We need the moving closure of a small shut-off valve, 5,000 a year. Heights are from its sealing face, upward.

It carries a PTFE ring, 10.5 × 19.5 mm and 2.5 mm thick, flush with that face. A washer 14 × 7.4 × 1.6 mm below the ring must hold it for good. The seat below has a 15 mm opening, a sealing lip out to 16.4 mm, and a land out to 21.4 mm that lies 0.15 mm lower.

A 7.95 mm spindle pushes from above, its end 5.5 mm over the face. A 3 × 20 mm spring pin crosses it at 10.5 mm, loose in the spindle and tight in your part. The disc must be able to tilt slightly and land flat.

It is fitted through a 22 mm throat. The push is up to 1,720 N, in water, steam or oil at up to 140 °C. When the PTFE has crept by half a millimetre, steel should stop it.

Turned from 316 bar, the disc is 21.5 mm across, which leaves 0.25 mm all round in the throat.

The PTFE sits in a recess between a steel hub and an outer rim, so it cannot spread sideways. The rim is 0.35 mm behind the sealing face. With the land 0.15 mm lower, steel meets steel after 0.5 mm of creep.

A 7.3 mm stud passes through the washer and is riveted to a head 9 mm across and 1 mm high. There is no screw to come loose in the flow, and the head clears the 15 mm opening. The washer lands on the steel hub, so riveting does not crush the PTFE.

The spindle enters an 8.2 mm bore, 10 mm deep, and pushes on its floor. The 0.25 mm of play there lets the disc tilt, and the pin carries no closing force. Between the floor and the recess 3 mm of steel remains. The cross hole is 3 mm, in which the spring pin grips.

The part in OpenSCAD (millimetres):

```openscad
// Disc. The retainer is riveted down on the steel hub inside the seal.

$fn = 96;
eps = 0.01;

EDGE = 0.5;
BREAK = 0.3;
DISC_D = 21.5;
DISC_H = 15.5;
RIM_BACK = 0.35;
SOCKET_D = 8.2;
SOCKET_DEEP = 10;
SEAL_BORE = 10.5;
SEAL_D = 19.5;
SEAL_T = 2.5;
STUD_D = 7.3;
STAKE_D = 9;
STAKE_H = 1;
WASHER_T = 1.6;
PIN_D = 3;
PIN_UP = 5;

STUD_L = WASHER_T + STAKE_H * pow(STAKE_D / STUD_D, 2);
DISC_FACE = [
    [STUD_D / 2, 0],
    [SEAL_BORE / 2, 0],
    [SEAL_D / 2 - 1, RIM_BACK],
    [DISC_D / 2 - BREAK, RIM_BACK],
    [DISC_D / 2, RIM_BACK + EDGE]
];

module ring(bore, d, h) {
    linear_extrude(height = h)
        difference() {
            circle(d = d);
            circle(d = bore);
        }
}

staked = true;

head = [
    [0, -WASHER_T - STAKE_H],
    [STAKE_D / 2, -WASHER_T - STAKE_H],
    [STAKE_D / 2, -WASHER_T],
    [STUD_D / 2, -WASHER_T]
];

module disc() {
    difference() {
        rotate_extrude()
            polygon(concat(
                staked ? head : [[0, -STUD_L], [STUD_D / 2, -STUD_L]],
                DISC_FACE,
                [[DISC_D / 2, DISC_H - 1], [DISC_D / 2 - 1, DISC_H], [0, DISC_H]]
            ));
        translate([0, 0, -eps])
            ring(SEAL_BORE, SEAL_D, SEAL_T + eps);
        translate([0, 0, DISC_H - SOCKET_DEEP])
            cylinder(d = SOCKET_D, h = SOCKET_DEEP + eps);
        translate([0, 0, DISC_H - SOCKET_DEEP + PIN_UP])
            rotate([90, 0, 0])
                cylinder(d = PIN_D, h = 2 * DISC_D, center = true);
    }
}

disc();
```
